This is the outer link of a palletizing arm, 300 a year. Datum is the elbow axis, with x toward the wrist.

The elbow turns on two 70 mm stub shafts in a fork 210 wide inside. The wrist axis is at x = 1,300, again on 70 mm stubs, in a fork 150 wide. A push link with an eye 70 wide, on a pin seated at 60 mm diameter, acts at x = -500, 25 below the elbow. The wrist end carries 250 kg. The link can put 16,000 N m into the elbow, and at full stretch pulls with 150 kN at 12° to the tail.

When folded tightest, two buffers side by side on the lower link stand at x = 380, 54 above the elbow-wrist line. At full stretch two more meet the tail from below, at x = -255 on that line. Cables enter through the elbow's hollow shaft, are joined inside by hand, and leave at the wrist. The joints sit on a bracket that hangs from the roof at x = 570, on two M6 screws 40 apart across the arm. Every kilogram loads the shoulder motor, so stay under 65 kg. Dusty hall; pivots are greased.

The 65 kg limit rules out iron: this shape weighs about 56 kg in aluminium and near 150 in iron. A hollow box with three pivots, at 300 a year, suits a cored sand casting in A356.

The walls are 12 mm. At x = 312 the box is about 204 x 194 mm, and 12,200 N m over 536,000 mm³ gives 23 MPa. The hand hole just ahead weakens it more: at x = 420 the box is about 190 x 188 mm with 76 mm of its roof missing, and 10,800 N m over 349,000 mm³ gives 31 MPa, and more at the hole's edge, which needs testing too. The tail works harder, at an estimated 50 MPa, still to be tested. The body arches upward ahead of the elbow, so its underside just reaches the buffers at the tightest fold.

Elbow bosses are 200 mm wide and wrist bosses 140, which leaves 5 mm a side in each fork. Each takes two 70 x 100 x 20 tapered roller bearings between lip seals, fed by its own grease nipples. The tail is a fork with an 80 mm gap, so the pin is held on both sides.

Four hand holes, 124 x 76 mm, give access to the cable joints and also support the core. Three cross bars inside take cable ties. Three feet on one flank locate the casting for machining.

The part in build123d (millimetres):

```python
"""Forearm."""

import math
from collections import namedtuple
from functools import cache
from build123d import *

LOWER_ARM, FOREARM = 1220, 1300
TAIL = (-500, -25)  # the push link's pin, from the elbow
REAR_LEVER_ANGLE = 150
FRONT_LEVER_ANGLE = 25
DRAFT = 1.2
STOCK = 4  # machining stock on castings
LIGHT_METAL_GRIP = 0.05
LEAD = 1  # lead-in chamfer
FAR = (0, 1, 0)


def polar(r, angle, about=(0, 0)):
    return about[0] + r * math.cos(math.radians(angle)), about[1] + r * math.sin(math.radians(angle))


def ring(count, r, start=0, about=(0, 0)):
    return [polar(r, start + 360 * k / count, about) for k in range(count)]


def across(points):
    return [(x, s * y) for x, y in points for s in (-1, 1)]


def shifted(points, by):
    return [(p[0] + by[0], p[1] + by[1], *p[2:]) for p in points]


CENTRE = [(0, 0)]
Thread = namedtuple("Thread", "pitch core clear head key sink")
M = {3: Thread(0.5, 2.5, 3.4, 5.5, 2.5, 6.5), 4: Thread(0.7, 3.3, 4.5, 7, 3, 8), 6: Thread(1, 5, 6.6, 10, 5, 11), 8: Thread(1.25, 6.8, 9, 13, 6, 15),
     10: Thread(1.5, 8.5, 11, 16, 8, 18), 12: Thread(1.75, 10.2, 13.5, 18, 10, 20), 16: Thread(2, 14, 17.5, 24, 14, 26), 20: Thread(2.5, 17.5, 22, 30, 17, 33),
     24: Thread(3, 21, 26, 36, 19, 40)}
PIN_BOSS = 50
PIN_GAP = 5
EYE_R = 55
EYE_W = 70
EYE_AT = PIN_BOSS + PIN_GAP + EYE_W / 2  # from the pin's flange to the middle of the eye
Pin = namedtuple("Pin", "bearing seal rib_d flange screws length")  # lip seals to ISO 6194
LINK_PIN = Pin((40, 68, 19), (50, 72, 8), 61, 100, ring(4, 38, 45), 124)  # levelling rods: tapered roller bearings 32008
DRIVE_PIN = Pin((50, 80, 20), (60, 85, 8), 73, 104, ring(4, 42, 45), 144)  # push link, in double shear: tapered roller bearings 32010
PIN_FACE_D = 124
BIG_BEARING, BIG_SEAL = (70, 100, 20), (80, 105, 10)  # tapered roller bearing 32914; lip seal to ISO 6194
SEAL_ROOM, INNER_SEAL, INNER_SEAL_ROOM = 14, (70, 90, 7), 12
PIVOT_WAY, NIPPLE_THREAD = 3, 7  # M6 nipples with a taper thread
NOSE_NIPPLE = 80
LINK_NIPPLES = (270, 90)
BIG_SEAT, BIG_SEAT_D, BIG_FACE_D = SEAL_ROOM + BIG_BEARING[2], BIG_BEARING[1] - LIGHT_METAL_GRIP, 160
ELBOW_HALF, WRIST_HALF = 100, 70  # forearm bosses
HATCH, HATCH_HOLE, HATCH_SINK, HATCH_SCREWS = (172, 100), (124, 76), 1.5, ring(2, 76)  # hand holes, which are core prints too
TAIL_PAD = -255
FOREARM_WALL = 12
FOREARM_SIDE = [(*TAIL, 66), (-265, -188, -200), (-172, -42, -58), (0, -22, 100), (48, -40, 116), (312, -68, -142), (1120, 322, 400), (FOREARM, 0, 77), (1150, 472, -400), (235, -12, 300), (-88, 114, 180), (-570, 362, -300)]
FOREARM_TOP = [(-600, -86, 0), (-330, -86, 500), (-170, -97, 500), (350, -97, 2000), (1050, -67, 2000), (1400, -67, 0), (1400, 67, 0), (1050, 67, 2000), (350, 97, 2000), (-170, 97, 500), (-330, 86, 500), (-600, 86, 0)]
FOREARM_WINDOWS = [(8, 120), (8, 370), (8, 620), (9, 210)]
TIE_BARS, TIE_BAR_D = [(250, 125), (675, 50), (1055, -25)], 16  # cross bars with a tongue for a cable tie
PLUG_AT = 495
PLUG_SCREWS = ring(2, 20, 90)
PLUG_HEADS = 1.2
PLUG_PAD = 14
FOREARM_LUG_R, LUG_SEAT, LUG_SINK = 21, (25, 10), (22, 16)  # three feet on the far flank, with seats for the fixture's hollow dowels
REAR_LINK_SIDE = [(0, 0, EYE_R + 5), (110, 300, -200), (110, LOWER_ARM - 300, -200), (0, LOWER_ARM, EYE_R + 5), (-25, LOWER_ARM - 315, 200), (-25, 315, 200)]
TOOLING_D, TOOLING = 7, {  # holes by which the castings are held and located for machining
    "turntable": [(-105, 900), (-120, 1270), (110, 1270)], "lower arm": [(216, 160), (100, 1030)], "crank": [(-200, -128), (36, 228)],
    "forearm": [(-330, 176), (250, 298), (700, 186)],
    "rear link": [(-157, z) for z in (330, 890)], "upper rod": [(x, 0) for x in (150, 1150)], "triangle": [polar(400, FRONT_LEVER_ANGLE), polar(380, REAR_LEVER_ANGLE), (0, -112)],
    "wrist": [(120, -70), (120, 55), (378, -48)], "lever": [(200, 100), (425, 205)], "carriage": [(-240, 0), *across([(-180, 228)])]}


def side(y):
    """Sketch plane at y, drawn in (x, z)."""
    return Plane.XZ.offset(-y)


def level(z):
    return Plane.XY.offset(z)


def end(x):
    """Sketch plane at x, drawn in (y, z)."""
    return Plane.YZ.offset(x)


def facing(at, angle, y=0):
    """Plane through (x, z) whose normal lies at that angle in the side view; its x runs along y."""
    nx, nz = polar(1, angle)
    return Plane((at[0], y, at[1]), x_dir=FAR, z_dir=(nx, 0, nz))


def corners(points):
    """The circles in the corners of an anticlockwise polygon of (x, y, radius)."""
    circles = []
    for before, (x, y, r), after in zip(points[-1:] + points[:-1], points, points[1:] + points[:1]):
        a, b = (Vector(before[:2]) - Vector(x, y)).normalized(), (Vector(after[:2]) - Vector(x, y)).normalized()
        centre = Vector(x, y) + (a + b) * (r / abs(a.cross(b).Z))
        circles.append((centre.X, centre.Y, math.copysign(r, b.cross(a).Z)))
    return circles


def box(x0, y0, x1, y1, r=0):
    return corners([(x0, y0, r), (x1, y0, r), (x1, y1, r), (x0, y1, r)])


def tangent(a, b):
    """The angle of the outward normal of a belt that runs from circle a to circle b."""
    return math.degrees(math.atan2(b[1] - a[1], b[0] - a[0]) - math.acos((a[2] - b[2]) / math.dist(a[:2], b[:2])))


def outline(circles, inset=0):
    """The face inside a belt that runs anticlockwise round circles (x, y, r), drawn in by inset."""
    circles = [(x, y, r and r - inset) for x, y, r in circles]
    if len(circles) == 1:
        return Face(Wire.make_circle(circles[0][2], Plane((*circles[0][:2], 0))))
    pairs = list(zip(circles, circles[1:] + circles[:1]))
    normals = [tangent(a, b) for a, b in pairs]
    edges = []
    for (a, b), arrive, leave in zip(pairs, normals[-1:] + normals[:-1], normals):
        turn = (leave - arrive) % 360 if a[2] > 0 else -((arrive - leave) % 360)
        if a[2]:
            edges.append(Edge.make_three_point_arc(*(polar(a[2], arrive + turn * k / 2, a) for k in range(3))))
        edges.append(Edge.make_line(polar(a[2], leave, a), polar(b[2], leave, b)))
    return Face(Wire(edges))


def prism(circles, plane, length, edge=0, inset=0):
    """An outline extruded from a plane, with both rims rounded."""
    solid = Solid.extrude(plane * outline(circles, inset), plane.z_dir * length)
    return solid.fillet(edge, [e for f in solid.faces().filter_by(plane) for e in f.edges()]) if edge else solid


def slab(circles, y0, y1, parting=0, edge=0, inset=0, within=None):
    """A side outline from y0 to y1, drafted away from the parting, trimmed to a second view, with both rims rounded."""
    widest = min(max(parting, y0), y1)
    wires = [(side(y) * outline(circles, inset + abs(y - widest) * math.tan(math.radians(DRAFT)))).outer_wire() for y in sorted({y0, widest, y1})]
    solid = Solid.make_loft(wires, ruled=True)
    if within:
        solid = (solid & within).solids()[0]
    flanks = {e for f in solid.faces() if abs(f.normal_at().Y) > 0.5 for e in f.edges()}
    rims = [e for f in solid.faces() if abs(f.normal_at().Y) < 0.5 for e in f.edges() if e in flanks]
    return solid.fillet(edge, rims) if edge else solid


def boss(at, r, y0, y1, parting=0, edge=0):
    return slab([(*at, r)], y0, y1, parting, edge)


def turned(profile, plane=Plane.XY, mode=Mode.ADD):
    """Revolves a profile of (radius, height) about the plane's normal."""
    section = Face(Wire.make_polygon([plane.from_local_coords((r, 0, z)) for r, z in profile]))
    revolve(section, Axis(plane.origin, plane.z_dir), mode=mode)


def rounds(plane, points, d, length, mode=Mode.ADD):
    """Cylinders from a plane; a negative length runs against its normal."""
    add([Solid.make_cylinder(d / 2, abs(length), Plane(plane.from_local_coords(p), z_dir=plane.z_dir * length)) for p in points], mode=mode)


def drill(plane, points, d, depth):
    rounds(plane, points, d, depth, Mode.SUBTRACT)


def stepped(plane, points, way, steps):
    """Cutters for holes whose wall runs through (diameter, depth); a negative way runs against the plane's normal."""
    profile, mouths = [(0, steps[0][1]), *steps, (0, steps[-1][1])], [Plane(plane.from_local_coords(p), z_dir=plane.z_dir * way) for p in points]
    return [Solid.revolve(Face(Wire.make_polygon([at.from_local_coords((d / 2, 0, z)) for d, z in profile])), 360, Axis(at.origin, at.z_dir)) for at in mouths]


def seat(plane, points, d, depth):
    """Bores with a lead-in."""
    add(stepped(plane, points, depth, [(d + 2 * LEAD, 0), (d, LEAD), (d, abs(depth))]), mode=Mode.SUBTRACT)


def core_depth(size, depth):
    return depth + math.copysign(math.ceil(3 * M[size].pitch), depth)


def tap(plane, points, size, depth):
    """Blind tapped holes."""
    core, deep = M[size].core, abs(depth)
    add(stepped(plane, points, depth, [(size, 0), (size, deep), (core, deep), (core, core_depth(size, deep))]), mode=Mode.SUBTRACT)


def countersink(plane, points, size, depth):
    head, clear = 2.24 * size, M[size].clear
    add(stepped(plane, points, depth, [(head + 1, -0.5), (clear, (head - clear) / 2), (clear, abs(depth))]), mode=Mode.SUBTRACT)


def blind_hole(plane, d, depth):
    """A hole under a plane's origin, with the drill's point."""
    turned([(0, 0), (d / 2, 0), (d / 2, -depth), (0, -depth - 0.3 * d)], plane, Mode.SUBTRACT)


def way_start(depth):
    """The tap drill goes most of a long way, and the thin drill the rest."""
    return max(core_depth(6, NIPPLE_THREAD), depth - 8 * PIVOT_WAY)


def nipple_holes(piece):
    """Thread and way for each nipple of a piece's pivots."""
    core = M[6].core
    mouth, cone = [(6, -1), (6, NIPPLE_THREAD), (core, NIPPLE_THREAD)], 0.3 * (core - PIVOT_WAY)
    add([cutter for face, depth in NIPPLES[piece]
         for cutter in stepped(face, CENTRE, -1, [*mouth, (core, way_start(depth)), (PIVOT_WAY, way_start(depth) + cone), (PIVOT_WAY, depth)])], mode=Mode.SUBTRACT)


def nipple_face(circle, angle, y=0):
    """Where a nipple stands on a circle (x, z, r) of a side outline."""
    return facing(polar(circle[2] - abs(y) * math.tan(math.radians(DRAFT)), angle, circle), angle, y)


def hatch_face(circles, k, along):
    """A hatch's seat on the straight that leaves circle k of a side outline."""
    angle = tangent(*circles[k:k + 2])
    origin, x_dir, z_dir = (side(0).from_local_coords(p) for p in (polar(along, angle + 90, polar(circles[k][2] - HATCH_SINK, angle, circles[k])), polar(1, angle + 90), polar(1, angle)))
    return Plane(origin, x_dir, z_dir)


def hatch_core(face):
    """The part of a core that forms a hand hole, and the flat seat round it."""
    def section(length, low, high, r):
        points = [face.from_local_coords((x * length / 2, 0, z)) for x, z in ((1, low), (-1, low), (-1, high), (1, high))]
        return corners([(p.X, p.Z, r) for p in points])

    add(slab(section(HATCH_HOLE[0], -60, 50, 36), -HATCH_HOLE[1] / 2, HATCH_HOLE[1] / 2, edge=30))
    add(slab(section(HATCH[0] + 8, -20, 70, 10), -HATCH[1] / 2 - 2, HATCH[1] / 2 + 2).split(face, Keep.TOP))


FOREARM_HATCHES = [hatch_face(FOREARM_SIDE, *at) for at in FOREARM_WINDOWS]
PLUG_SEAT = hatch_face(FOREARM_SIDE, FOREARM_WINDOWS[0][0], PLUG_AT)
BELLY, BELLY_HOLES = hatch_face(FOREARM_SIDE, 5, 690).offset(HATCH_SINK), ring(2, 25, 90)  # tapped for the user's equipment
ELBOW_NIPPLE = tangent(*FOREARM_SIDE[2:4])  # on the straight behind the elbow
ELBOW_FEED_R = FOREARM_SIDE[3][2] + Vector(FOREARM_SIDE[3][:2]).dot(Vector(polar(1, ELBOW_NIPPLE)))
ELBOW_FEED_Y, NOSE_FEED_Y = (half - BIG_SEAT - (INNER_SEAL_ROOM - INNER_SEAL[2]) / 2 for half in (ELBOW_HALF, WRIST_HALF))
NIPPLES = {  # face, and depth of the way
    "Rear link": [(nipple_face(circle, angle), 25) for circle, angle in zip(REAR_LINK_SIDE[::3], LINK_NIPPLES)],
    "Upper rod": [(nipple_face((x, 0, EYE_R + 1), 90), 27) for x in (0, FOREARM)],
    "Rod eye": [(nipple_face((0, 0, EYE_R), 180), 26)],
    "Forearm": [(nipple_face(circle, angle, way * y), depth) for way in (-1, 1)
                for circle, angle, y, depth in (((0, 0, ELBOW_FEED_R), ELBOW_NIPPLE, ELBOW_FEED_Y, 67), (FOREARM_SIDE[7], NOSE_NIPPLE, NOSE_FEED_Y, 33))]}


def pin_seat(at, y, way, pin=LINK_PIN, screws=True, face=(PIN_FACE_D, STOCK)):
    """Face, bore and screw holes for a pin whose flange lies at y and whose shank points along way."""
    drill(side(y), [at], face[0], way * face[1])
    seat(side(y), [at], pin.seal[0], -way * PIN_BOSS)
    if screws:
        tap(side(y), shifted(pin.screws, at), 8, -way * 22)


def bearing_seat(plane, at, seal, d, depth):
    """A bearing's seat behind a wider one, on whose shoulder the seal stops."""
    wide, step = seal[1], seal[2] + LEAD
    add(stepped(plane, [at], depth, [(wide + 2 * LEAD, 0), (wide, LEAD), (wide, step), (d + 2 * LEAD, step), (d, step + LEAD), (d, abs(depth))]), mode=Mode.SUBTRACT)


FOREARM_PAD, FOREARM_PAD_Y = box(-60, 92, 130, 250, 14), 104


@cache
def forearm_skin():
    with BuildPart() as arm:
        add(slab(FOREARM_SIDE, -110, 110, edge=14, within=prism(corners(FOREARM_TOP), level(-200), 600)))
        add(slab(FOREARM_PAD, -FOREARM_PAD_Y, FOREARM_PAD_Y, edge=4))  # equipment pads
        add(slab(box(TAIL_PAD - 25, 0, TAIL_PAD + 25, 22, 5), -45, 45, edge=3))  # pad under the tail
        add([boss(at, FOREARM_LUG_R, 0, ELBOW_HALF + STOCK, edge=2) for at in TOOLING["forearm"]])
        add(boss((0, 0), 78, -ELBOW_HALF - STOCK, ELBOW_HALF + STOCK))
        add(boss((FOREARM, 0), 62, -WRIST_HALF - STOCK, WRIST_HALF + STOCK))
        add(boss(TAIL, 56, -EYE_AT - STOCK, EYE_AT + STOCK))
    return arm.part


@cache
def forearm_cores():
    with BuildPart() as room:
        add(slab(FOREARM_SIDE, -110, 110, edge=6, inset=FOREARM_WALL, within=prism(corners(FOREARM_TOP), level(-200), 600, inset=FOREARM_WALL)))
        split(bisect_by=end(-345))
        add(slab(FOREARM_PAD, FOREARM_WALL - FOREARM_PAD_Y, FOREARM_PAD_Y - FOREARM_WALL, edge=3, inset=7))
        for x, half in ((0, ELBOW_HALF), (FOREARM, WRIST_HALF)):
            for way in (-1, 1):
                add(prism([(x, 0, 70)], side(way * (half - BIG_SEAT - INNER_SEAL_ROOM - 3)), -way * 65, 4), mode=Mode.SUBTRACT)
            add(boss((x, 0), INNER_SEAL[1] / 2 - STOCK, -half - 40, half + 40))
        rib = [(*polar(r, ELBOW_NIPPLE), 9) for r in (60, 108)]
        add([slab(rib, *sorted((way * (ELBOW_FEED_Y - 9), way * ELBOW_HALF)), way * ELBOW_HALF, 3) for way in (-1, 1)], mode=Mode.SUBTRACT)  # ribs for the grease ways
        for face in FOREARM_HATCHES:
            hatch_core(face)
        add(slab(box(FOREARM - 150, -52, FOREARM + 130, 130, 20), -22, 22, edge=8))  # the cables leave through the nose
        add(prism(box(-20, -40, 20, 40, 8), PLUG_SEAT.offset(-PLUG_PAD), PLUG_PAD, 2), mode=Mode.SUBTRACT)
        drill(side(110), TIE_BARS, TIE_BAR_D, 220)
        add([prism(box(x, z - 5, x + 45, z + 5, 3), side(10), 20) for x, z in TIE_BARS], mode=Mode.SUBTRACT)
    with BuildPart() as fork:
        add(slab(corners([(-620, -150, 20), (-362, -150, 20), (-362, 70, 40), (-620, 110, 20)]), -62, 62, edge=4))
        for way in (-1, 1):
            add(prism([(*TAIL, 54)], side(way * (EYE_AT - PIN_BOSS)), -way * 60, 4), mode=Mode.SUBTRACT)
        add(boss(TAIL, DRIVE_PIN.seal[0] / 2 - 3, -130, 130))
    return room.part, fork.part


with BuildPart() as arm:
    add(forearm_skin())
    add(forearm_cores(), mode=Mode.SUBTRACT)
    for way in (-1, 1):
        for x, half in ((0, ELBOW_HALF), (FOREARM, WRIST_HALF)):
            drill(side(way * half), [(x, 0)], BIG_FACE_D, -way * STOCK)
            bearing_seat(side(way * half), (x, 0), BIG_SEAL, BIG_SEAT_D, way * BIG_SEAT)
            seat(side(way * (half - BIG_SEAT)), [(x, 0)], INNER_SEAL[1], way * INNER_SEAL_ROOM)
        pin_seat(TAIL, way * EYE_AT, -way, DRIVE_PIN, way > 0)
    drill(side(ELBOW_HALF), TOOLING["forearm"], 2 * FOREARM_LUG_R + 4, -STOCK)
    drill(side(ELBOW_HALF), TOOLING["forearm"], TOOLING_D, ELBOW_HALF)
    drill(side(ELBOW_HALF), TOOLING["forearm"], *LUG_SEAT)
    for x, z in TOOLING["forearm"]:
        blind_hole(Plane((x, ELBOW_HALF, z), z_dir=FAR), *LUG_SINK)
    for face in FOREARM_HATCHES:
        drill(face, HATCH_SCREWS, 4, -FOREARM_WALL)
    countersink(PLUG_SEAT.offset(PLUG_HEADS), PLUG_SCREWS, 6, -PLUG_PAD - 3)
    drill(BELLY, BELLY_HOLES, 8, -FOREARM_WALL - 2)
    nipple_holes("Forearm")

result = arm.part
```
